This plate spreads vacuum under one zone of a router table, beneath an 18 mm MDF board that lets air through.

- Room: 1330 mm between the clamp tracks; zones follow each other at 640 mm.
- Datum: plate centre. M6 screws hold it to steel tubes at 190 and 560 mm left and right, 300 mm to front and rear. It spans up to 240 mm unsupported.
- A pipe flange seals underneath at 390 mm left, 140 mm rearward: 36 mm bore, four M5 screws on a 66 mm circle.
- The board is held by ten M6 nylon screws, at 0, 305 and 610 mm left and right, 300 mm to front and rear.
- A foam cord 6 mm wide and 8.5 mm high seals the board's rim.
- Vacuum: 0.8 bar. Workshop damp.
- 300 a year.

MDF would leak here, since the board above relies on air passing through it. Phenolic laminate is airtight, stands damp and takes threads. At 25 mm it weighs about half as much as aluminium.

The plate is 1324 × 639 mm, which leaves 3 mm at each track and 1 mm to the next zone. A router cuts grooves 6 mm wide and 6 mm deep at 65 × 70 mm pitch. The outermost groove takes the foam cord, which the board squeezes from 8.5 to about 6 mm.

Full vacuum over the 1306 × 566 mm field presses board and plate together with 59 kN. The islands between the grooves carry that at 0.1 MPa. Four islands are left out round the port, so air reaches it from every side.

All screws of plate and board lie outside the cord and cannot leak. Under the sump 19 mm remain, enough for the flange's blind M5 threads, 12 mm deep.

CAD program (build123d, mm):

```python
"""End grid plate."""

import math
from collections import defaultdict, namedtuple
from functools import cache
from build123d import *

RIGHT = (1, 0, 0)
BACK = (0, 1, 0)
UP = (0, 0, 1)
DOWN = (0, 0, -1)
ON_BASE = (Align.CENTER, Align.CENTER, Align.MIN)
PITCH = {3: 0.5, 4: 0.7, 5: 0.8, 6: 1, 8: 1.25, 10: 1.5, 12: 1.75, 16: 2}  # ISO metric coarse
CLEARANCE = {3: 3.4, 4: 4.5, 5: 5.5, 6: 6.6, 8: 9, 10: 11, 12: 13.5}  # ISO 273 medium
COUNTERBORE = {3: 6, 4: 8, 6: 11, 8: 15}  # DIN 974
DRILL_POINT = math.tan(math.radians(31))  # height of a 118 degree point over its radius
LEAD_IN = 0.5
TABLE_W = 1324
ZONE_L = 640
GRID_T = 25
PLATE_L = ZONE_L - 1
GRID_PITCH, GRID_CELLS, GROOVE = (65, 70), (20, 8), 6
GRID_SCREW_XS, GRID_SCREW_INSET, BOARD_SCREW_PITCH = (-560, -190, 190, 560), 20, 305
VALVE_PITCH = 260
VALVE_XS = [VALVE_PITCH * (k - 1.5) for k in range(4)]
PORT_V, PORT_D = 140, 36
FLANGE_PCD = 66
Bore = namedtuple("Bore", "kind d at way depth through sink head pitch", defaults=(True, 0, 0, 0))


def cleared(m, points, way, depth, sink=0):
    """Clearance holes for screws of size m; with sink, counterbored that deep."""
    return [Bore("drill", CLEARANCE[m], p, way, depth, True, sink, COUNTERBORE[m] if sink else 0) for p in points]


def tapped(m, points, way, depth, blind=False, pitch=None):
    """Tapped holes; a blind one is drilled three pitches deeper than its thread."""
    return [Bore("tap", m, p, way, depth, not blind, pitch=pitch or PITCH[m]) for p in points]


def row(count, pitch, middle=0):
    return [middle + pitch * (k - (count - 1) / 2) for k in range(count)]


def grid(xs, ys, zs):
    xs, ys, zs = (v if isinstance(v, (list, tuple)) else [v] for v in (xs, ys, zs))
    return [(x, y, z) for x in xs for y in ys for z in zs]


def circle_of(pcd, z, angles=(45, 135, 225, 315), at=(0, 0)):
    return [(at[0] + pcd / 2 * math.cos(math.radians(a)), at[1] + pcd / 2 * math.sin(math.radians(a)), z) for a in angles]


def both(value, middle=0):
    return [middle - value, middle + value]


def seat(origin, z=UP, x=None):
    """A place whose z axis points along z."""
    return Location(Plane(origin, x or (BACK if abs(z[0]) > 0.99 else RIGHT), z))


def drill(holes):
    """Cuts a table of holes in the part that is being built."""
    alike = defaultdict(list)
    for hole in holes:
        alike[hole._replace(at=None, way=None)].append(seat(hole.at, hole.way))
    for hole, places in alike.items():
        with Locations(*places):
            add(hole_form(hole), mode=Mode.SUBTRACT)


def core_of(hole):
    """Diameter and depth of the drill that goes first."""
    if hole.kind == "tap":
        return round(hole.d - hole.pitch + 0.01, 1), hole.depth + 3 * hole.pitch
    if hole.kind == "ream":
        return round(hole.d - 0.3, 1), hole.depth + 0.5
    return hole.d, hole.depth


@cache
def hole_form(hole):
    r, (core, reach) = hole.d / 2, core_of(hole)
    mouth = [(hole.head / 2, -1), (hole.head / 2, hole.sink), (r, hole.sink)] if hole.sink else [(r, -1)]
    if hole.kind == "ream":
        mouth = [(r + LEAD_IN, -1), (r + LEAD_IN, 0), (r, LEAD_IN)]
    end = [(r, hole.depth + 1), (0, hole.depth + 1)]
    if not hole.through:
        end = list(dict.fromkeys([(r, hole.depth), (core / 2, hole.depth), (core / 2, reach), (0, reach + core / 2 * DRILL_POINT)]))
    with BuildPart() as form:
        revolve(outline([(0, -1), *mouth, *end], Plane.XZ), Axis.Z)
    return form.part


def outline(points, plane=Plane.XY, radius=0):
    """A closed polygon as a sketch, its corners rounded."""
    area = sum(a[0] * b[1] - a[1] * b[0] for a, b in zip(points, [*points[1:], points[0]]))
    with BuildSketch(plane) as sketch:
        Polygon(*(points if area > 0 else points[::-1]), align=None)
        if radius:
            fillet(sketch.vertices(), radius)
    return sketch.sketch


def boss(d, length, at=(0, 0, 0), way=UP, mode=Mode.ADD):
    """A cylinder that rises from a point."""
    with Locations(seat(at, way)):
        Cylinder(d / 2, length, align=ON_BASE, mode=mode)


GRID_SCREW_VS = both(ZONE_L / 2 - GRID_SCREW_INSET)
GRID_HOLES = [h._replace(head=13) for h in cleared(6, grid(GRID_SCREW_XS, GRID_SCREW_VS, GRID_T), DOWN, GRID_T, sink=8.5)]  # with room for a washer
GRID_FIELD = [pitch * cells for pitch, cells in zip(GRID_PITCH, GRID_CELLS)]


def grid_plate_holes(port_x):
    return (GRID_HOLES + tapped(6, grid(row(5, BOARD_SCREW_PITCH), GRID_SCREW_VS, GRID_T), DOWN, 15, blind=True)
            + tapped(5, circle_of(FLANGE_PCD, 0, at=(port_x, PORT_V)), UP, 12, blind=True))


port_x = VALVE_XS[0]

islands = [(x, y) for x in row(GRID_CELLS[0], GRID_PITCH[0]) for y in row(GRID_CELLS[1], GRID_PITCH[1]) if abs(x - port_x) > GRID_PITCH[0] or abs(y - PORT_V) > GRID_PITCH[1]]
with BuildPart() as plate:
    Box(TABLE_W, PLATE_L, GRID_T, align=ON_BASE)
    with BuildSketch(Plane.XY.offset(GRID_T)):
        RectangleRounded(GRID_FIELD[0] + GROOVE, GRID_FIELD[1] + GROOVE, GROOVE / 2)
        with Locations(*islands):
            Rectangle(GRID_PITCH[0] - GROOVE, GRID_PITCH[1] - GROOVE, mode=Mode.SUBTRACT)
    extrude(amount=-GROOVE, mode=Mode.SUBTRACT)
    boss(PORT_D, GRID_T, (port_x, PORT_V, 0), mode=Mode.SUBTRACT)
    drill(grid_plate_holes(port_x))

result = plate.part
```
